- Connects two neighbouring cells of a battery in series. 672,000 a year.
- Datum: midway between the two poles, at the height of their tops.
- The poles are aluminium, 16 mm in diameter, at y = ±26.1. The joint is laser welded and never undone.
- Current: 100 A continuous, 120 A for two minutes.
- The cells shift slightly against each other as they swell and shrink, up to twice a day for years. The welds should not have to bear this.
- A plastic carrier locates the part in the middle: two cheeks, 29.1 apart at their foot and 10 long, and between them a saddle, 8 long, that rises to z = 1.6.
- An insulating film lies above, at z = 10.
- A thin sensing tab is welded on beside one pole.
- Dry, 10 to 35 °C.

With 672,000 a year, the link is worth a progressive die, in which it is pierced, humped and parted.

Aluminium 1350 conducts well and welds directly to the aluminium poles; copper would make a brittle mixed weld. A section of 28 × 1.9 mm carries 100 A at 1.9 A/mm². Between the poles its resistance is 0.028 × 0.0522 / 53.2 = 27 µohm, so it loses only 0.27 W.

A flat bar would pass every shift of the cells straight to the welds. The hump in the middle, 3.5 mm high inside, bends instead. Its top is 5.4 mm above the poles and stays 4.6 mm below the film. The hump also fits over the carrier's saddle, which places the link lengthways. Its sides have 0.55 mm of play between the cheeks.

The ends reach 14 mm past the poles' centres, 6 mm beyond their edges. The sensing tab fits on the flat between hump and pole. A 4 mm hole over each pole shows whether the link lies on it before the laser welds round the hole.

The model, in build123d:

```python
"""Cell link."""

from build123d import *

CELL_T = 50
CELL_GAP = 2.2
CELL_PITCH = CELL_T + CELL_GAP
LINK_W, LINK_T, LINK_END, LINK_HUMP, LINK_CROWN, SIGHT_HOLE = 28, 1.9, 14, 3.5, 5, 4


def folded(points, t, r=None):
    """The section of a sheet: one face follows the points, the metal lies to their left, bends have the inside radius r."""
    path = [Vector(*p) for p in points]
    ways = [(b - a).normalized() for a, b in zip(path, path[1:])]
    lefts = [Vector(-w.Y, w.X) for w in ways]
    other = [p + (a + b) * (t / (1 + a.dot(b))) for p, a, b in zip(path, [lefts[0], *lefts], [*lefts, lefts[-1]])]
    with BuildSketch() as section:
        Polygon(*path, *other[::-1], align=None)
        for k in range(1, len(path) - 1):
            outside, inside = (path[k], other[k]) if ways[k - 1].cross(ways[k]).Z > 0 else (other[k], path[k])
            fillet(section.vertices().sort_by_distance(inside)[0], r or t)
            fillet(section.vertices().sort_by_distance(outside)[0], (r or t) + t)
    return section.sketch


def span(size, middle=0):
    return middle - size / 2, middle + size / 2


def bosses(plane, points, d, height, mode=Mode.ADD, taper=0):
    """Round bosses that stand on a plane."""
    with BuildSketch(plane) as circles:
        with Locations(*points):
            Circle(d / 2)
    extrude(circles.sketch, height, taper=taper, mode=mode)


def holes(plane, points, d, depth):
    bosses(plane, points, d, depth, Mode.SUBTRACT)


pitch = CELL_PITCH

end, crown = pitch / 2 + LINK_END, LINK_CROWN / 2
with BuildPart() as piece:
    section = folded([(-end, 0), (-crown - LINK_HUMP, 0), (-crown, LINK_HUMP), (crown, LINK_HUMP), (crown + LINK_HUMP, 0), (end, 0)], LINK_T)
    extrude(Plane.YZ * section, LINK_W / 2, both=True)
    fillet(piece.edges().filter_by(Axis.Z), 3)
    holes(Plane.XY, [(0, y) for y in span(pitch)], SIGHT_HOLE, LINK_T)

result = piece.part
```
